This housing anchors the ball screw that moves a gear-cutting machine's column, and takes its rated thrust of 70 kN in both directions. On the screw's axis, 110 above a machined pad on the bed, it holds four angular contact bearings, 90 outside and 80 long together, behind the screw's shoulder, with a fitted shim 2 thick between their outer rings and the housing, a shaft seal 60 x 90 x 8 in front of that shoulder and, 325 behind it, a gearbox with a spigot of 160 and four M12 screws on a circle of 215; a coupling 124 across and 150 long joins screw and gearbox and is tightened in place. A sheet cover 110 wide runs over the screw and rests on the housing 252 above the pad, the nut's carrier comes within 30 of the shoulder, chips and coolant fall all round, and we need eight a year.

If bearings and gearbox were out of line, the coupling would flex at every turn. One body therefore holds both seats, bored in line and parallel to the foot. It is cast in GJL-300, with foot, body and cover post in one piece.

Forward thrust goes into a shoulder 10 thick between bearings and seal: 70,000 / (π × 90 × 10) = 25 MPa in shear. Backward thrust goes into a cap on four M12 threads.

The foot is 340 wide and 40 thick, with six M20 screws beside the body. The thrust acts 110 above it, which makes 7.7 kN·m; over the 260 between the outer pairs that pulls on each screw with at most 15 kN.

The bore of 160 leaves 18 round the coupling. A window of 100 by 150 in the top reaches its clamp screws, and lies under the sheet cover, out of the chips. Coolant is not kept out: what drips off the cover lands on a level top only 5 from the window's edge and can run in. The bore, closed at both ends, would hold it until it reached the coupling, 18 up, and then the bearings, 35 up. A drain hole of 10 therefore runs from one side of the foot to its middle, 30 above the pad, where the bore is lowest, and 215 behind the shoulder, midway between two foot screws. The front ends 20 past the shoulder, 10 short of the nut's carrier.

The housing weighs about 77 kg and has a thread in its top for an M12 eye bolt, whose ring sweeps 27 round the thread. The cover post therefore begins 30 behind the shoulder, 32 from the thread, and leaves the ring 5 clear. Begun at 45, it would stand only 17 away, and the bolt couldn't be screwed in.

The model, in FreeCAD:

```python
"""X drive housing."""

import math
import FreeCAD as App
import Part
from FreeCAD import Vector

SHEET = 2.66
PITCH = {4: 0.7, 5: 0.8, 6: 1, 8: 1.25, 10: 1.5, 12: 1.75, 14: 2, 16: 2, 20: 2.5, 24: 3, 30: 3.5, 42: 4.5}
CLEAR = {4: 4.5, 5: 5.5, 6: 6.6, 8: 9, 10: 11, 12: 13.5, 14: 15.5, 16: 17.5, 20: 22, 24: 26, 30: 33}
PLANETARY_180 = (180, 215, 13, 160, 20, 15, 55, 105, 175)
SEAL_60 = (60, 90, 8)
B_7210_SET = (50, 90, 80, 4)
SHIM_T = 2
THRUST_SEAT = 20
THRUST_CAP_T = 16
TROUGH_FLOOR = 490
STRIP_TOP = 745
X_SCREW_Z = 600
X_HOUSING_L = 325
PX, PY, NY, UP = Vector(1, 0, 0), Vector(0, 1, 0), Vector(0, -1, 0), Vector(0, 0, 1)
SIDES = (-1, 1)


def circle_of(diameter, count, y, start=0):
    """Places on a circle around the ball screw's axis."""
    angles = [math.radians(start + k * 360 / count) for k in range(count)]
    return [Vector(diameter / 2 * math.cos(a), y, X_AXIS_H + diameter / 2 * math.sin(a)) for a in angles]


def block(x0, x1, y0, y1, z0, z1):
    return Part.makeBox(x1 - x0, y1 - y0, z1 - z0, Vector(x0, y0, z0))


def hole(d, depth, mouth, way=UP):
    """A round hole; way points out of its mouth."""
    return Part.makeCylinder(d / 2, depth, mouth, -way)


def tapping(d, length, grip, places, way=UP):
    """Blind tapped holes for a screwed joint."""
    pitch = PITCH[d]
    deep = length - grip + math.ceil(2 * pitch)
    holes = []
    for place in places:
        holes.append(hole(d, deep, place, way))
        holes.append(hole(round(d - pitch, 1), deep + math.ceil(3 * pitch), place, way))
    return holes


def eyes(d, places):
    """Tapped holes for DIN 580 eye bolts."""
    return tapping(d, math.ceil(1.6 * d), 0, places)


def thrust_seat(room, length):
    """The stepped bore for a ball screw's fixed bearings, and the tapped holes for their cap."""
    _, outside, width, _ = B_7210_SET
    mouth = Vector(0, -length, X_AXIS_H)
    return [
        hole(room, length - width, mouth, NY),
        hole(outside, length + SHIM_T, mouth, NY),
        hole(outside - 10, length + THRUST_SEAT, mouth, NY),
        *tapping(12, 35, THRUST_CAP_T, circle_of(116, 4, -width), NY),
    ]


X_AXIS_H, STRIP_POST = X_SCREW_Z - TROUGH_FLOOR, STRIP_TOP - SHEET - TROUGH_FLOOR


def x_drive_housing_casting():
    section = [(-170, 0), (170, 0), (170, 40), (100, 40), (100, X_AXIS_H + 100), (-100, X_AXIS_H + 100), (-100, 40), (-170, 40), (-170, 0)]
    profile = Part.makePolygon([Vector(x, -X_HOUSING_L, z) for x, z in section])
    body = Part.Face(profile).extrude(Vector(0, X_HOUSING_L + THRUST_SEAT, 0))
    corners = [e for e in body.Edges if e.BoundBox.YLength > 300 and abs(abs(e.CenterOfMass.x) - 100) < 0.01]
    body = body.makeFillet(10, corners)

    post = block(-45, 45, -30, THRUST_SEAT, X_AXIS_H, STRIP_POST)  # clear of the eye bolt's ring
    body = body.fuse(post).removeSplitter()

    pocket = block(-50, 50, -285, -135, X_AXIS_H, X_AXIS_H + 100)  # to tighten the coupling
    pocket = pocket.makeFillet(15, [e for e in pocket.Edges if e.BoundBox.ZLength > 90])
    return body.cut(pocket)


def x_drive_housing_holes():
    return [
        *thrust_seat(PLANETARY_180[3], X_HOUSING_L),
        hole(SEAL_60[1], SEAL_60[2], Vector(0, THRUST_SEAT, X_AXIS_H), PY),
        *[hole(CLEAR[20], 40, Vector(s * 135, y, 40)) for s in SIDES for y in (-20, -150, -280)],
        hole(10, 170, Vector(170, -215, X_AXIS_H - PLANETARY_180[3] / 2), PX),  # drains the coupling's bore
        *eyes(12, [Vector(0, -62, X_AXIS_H + 100)]),
        *tapping(12, 35, PLANETARY_180[5], circle_of(PLANETARY_180[1], 4, -X_HOUSING_L, 45), NY),
        *tapping(8, 16, SHEET, [Vector(s * 25, -15, STRIP_POST) for s in SIDES]),
    ]


housing = x_drive_housing_casting()
for tool in x_drive_housing_holes():
    housing = housing.cut(tool)

result = housing.removeSplitter()
Part.show(result)
```
